A control pod sits on the top tube of a hand truck's handle. This part closes it from below. Measure x to the rear and z down, both from the tube's axis; y runs along the tube.

- The tube is 25 mm in diameter. Its underside has 2.3 mm holes at y = ±39.
- The upper shell meets this part at z = 0. Its outline there runs from x = −21 to 66 and is 96 mm wide.
- Posts in the upper shell end at z = 0, with 2.5 mm pilot holes at (55, ±36) and (38, 0).
- Plugs on the circuit board hang to z = 1.3 near x = 38. A cable bush behind the tube reaches z = 7 at x = 17.
- The pod must not turn on the tube when it is knocked or gripped.
- It is used in rain, and hands rest on it.
- 1,000 a year.

The shell has to enclose a round tube and a flat board, and clamp to both tube and upper shell. I mould it in ABS with 2.5 mm walls and 2 degrees of draft. Every screw passage runs in the mould's opening direction, so two plates are enough.

The belly is 21 mm deep under the tube and steps up to 11 mm behind it. That leaves 8.5 mm inside below the joint, enough for the plugs, and keeps the rear slim for the hand.

Three 2.9 mm tapping screws reach the upper shell's posts. Two more enter the tube at y = ±39 and stop the pod from turning. Every head has a sunk seat. Those for the posts lie at z = 7, on 7 mm of plastic. Those under the tube, whose surface lies at 12.5, lie at z = 18, on 5.5 mm. With 7 mm there too, they would lie at z = 19.5; the belly ends at z = 21, so the 2.4 mm high heads would stand 0.9 mm proud, where hands rest. At z = 18 the heads lie 0.6 mm deep. The outer edges are rounded to 3.2 mm for the hand.

The joint at z = 0 is a plain butt, and rain can get past it. Without a drain it would stand up to 6 mm deep in the belly under the tube, and run toward the plugs when the truck is tipped back. So a 6 mm drain hole goes through the belly's floor at (2, 0); it runs in the opening direction too. In a 4 mm hole, surface tension could hold back more than 3 mm of water; in this one it holds about 1 mm.

The part in FreeCAD (millimetres):

```python
"""Pod bottom."""

import math
import FreeCAD as App
import Part
from FreeCAD import Vector

HANDLE_D = 25
POD_FRONT, POD_REAR, POD_W, POD_UP, POD_DOWN, POD_WALL, POD_DRAFT = 21, 66, 96, 24, 11, 2.5, 2
POD_BOSSES = [(55, -36), (55, 36), (38, 0)]
POD_TUBE_SCREW_Y = 39
POD_TUBE_SEAT = 18
POD_SCREW_SEAT = 7
POD_DRAIN_X, POD_DRAIN_D = 2, 6  # in the flat of the belly's floor


def outline(corners, z=0):
    """A closed wire through corners (x, y) or (x, y, radius), at height z."""
    points, runs = [Vector(c[0], c[1], z) for c in corners], []
    for k, corner in enumerate(corners):
        p, r = points[k], corner[2] if len(corner) > 2 else 0
        if not r:
            runs.append((p,))
            continue
        a, b = (points[k - 1] - p).normalize(), (points[(k + 1) % len(points)] - p).normalize()
        half = a.getAngle(b) / 2
        reach = r / math.tan(half)
        runs.append((p + a * reach, p + (a + b).normalize() * (r / math.sin(half) - r), p + b * reach))
    edges = []
    for run, after in zip(runs, runs[1:] + runs[:1]):
        if len(run) == 3:
            edges.append(Part.Arc(*run).toShape())
        if (after[0] - run[-1]).Length > 1e-6:
            edges.append(Part.LineSegment(run[-1], after[0]).toShape())
    return Part.Wire(edges)


def pod_body(inset=0):
    """The outside of the shell, or the room in it, standing on the parting plane."""
    front, rear, half, belly = inset - POD_FRONT, POD_REAR - inset, POD_W / 2 - inset, POD_FRONT - inset
    sections = []
    for z in (0, POD_UP + 1):
        d = z * math.tan(math.radians(POD_DRAFT))
        x0, x1, y, r = front - 5 + d, rear - d, half - d, 12 - inset - d
        sections.append(outline([(x0, -y), (x1, -y, r), (x1, y, r), (x0, y)], z))
    body = Part.makeLoft(sections, True, True)

    side = outline([
        (front, 0),
        (front + 1, belly, belly - 2),
        (11 - inset / 2, belly, 14 - inset),
        (23 - inset / 2, POD_DOWN - inset, 6 + inset),
        (rear + 1, POD_DOWN - inset),
        (rear + 1, 0),
    ])
    side.rotate(Vector(0, 0, 0), Vector(1, 0, 0), 90)
    side.translate(Vector(0, -POD_W, 0))
    body = body.common(Part.Face(side).extrude(Vector(0, 2 * POD_W, 0)))

    flanks = []
    for f in body.Faces:
        u0, u1, v0, v1 = f.ParameterRange
        if abs(f.normalAt((u0 + u1) / 2, (v0 + v1) / 2).z) < 0.1 and f.CenterOfMass.x > 0:
            flanks.append(f)
    edges = [e for f in flanks for e in f.Edges]
    rim = [e for e in edges if e.CenterOfMass.z > 0.5 and sum(e.isSame(g) for g in edges) == 1]
    return body.makeFillet(3.2 - inset, rim)


tube_screws = [(0, s * POD_TUBE_SCREW_Y) for s in (-1, 1)]

# the room leaves the bosses standing
bosses, cuts = [], []
for (x, y), z0, floor in [(p, 0, POD_SCREW_SEAT) for p in POD_BOSSES] + [(p, HANDLE_D / 2, POD_TUBE_SEAT) for p in tube_screws]:
    bosses.append(Part.makeCone(3.6, 5.2, 8, Vector(x, y, z0)))
    bosses.append(Part.makeCone(5.2, 5.4, 8, Vector(x, y, z0 + 8)))
    cuts.append(Part.makeCone(1.7, 1.55, 8, Vector(x, y, z0)))
    cuts.append(Part.makeCone(3.1, 3.3, 10, Vector(x, y, floor)))
room = pod_body(POD_WALL)
for boss in bosses:
    room = room.cut(boss)
shell = pod_body().cut(room)

# drain
cuts.append(Part.makeCylinder(POD_DRAIN_D / 2, POD_WALL + 2, Vector(POD_DRAIN_X, 0, POD_FRONT - POD_WALL - 1)))

# the handle's tube passes through both flanks
for s in (-1, 1):
    cuts.append(Part.makeCylinder(HANDLE_D / 2, 5, Vector(0, s * (POD_W / 2 - 4), 0), Vector(0, s, 0)))

for tool in cuts:
    shell = shell.cut(tool)

result = shell.removeSplitter()
Part.show(result)
```
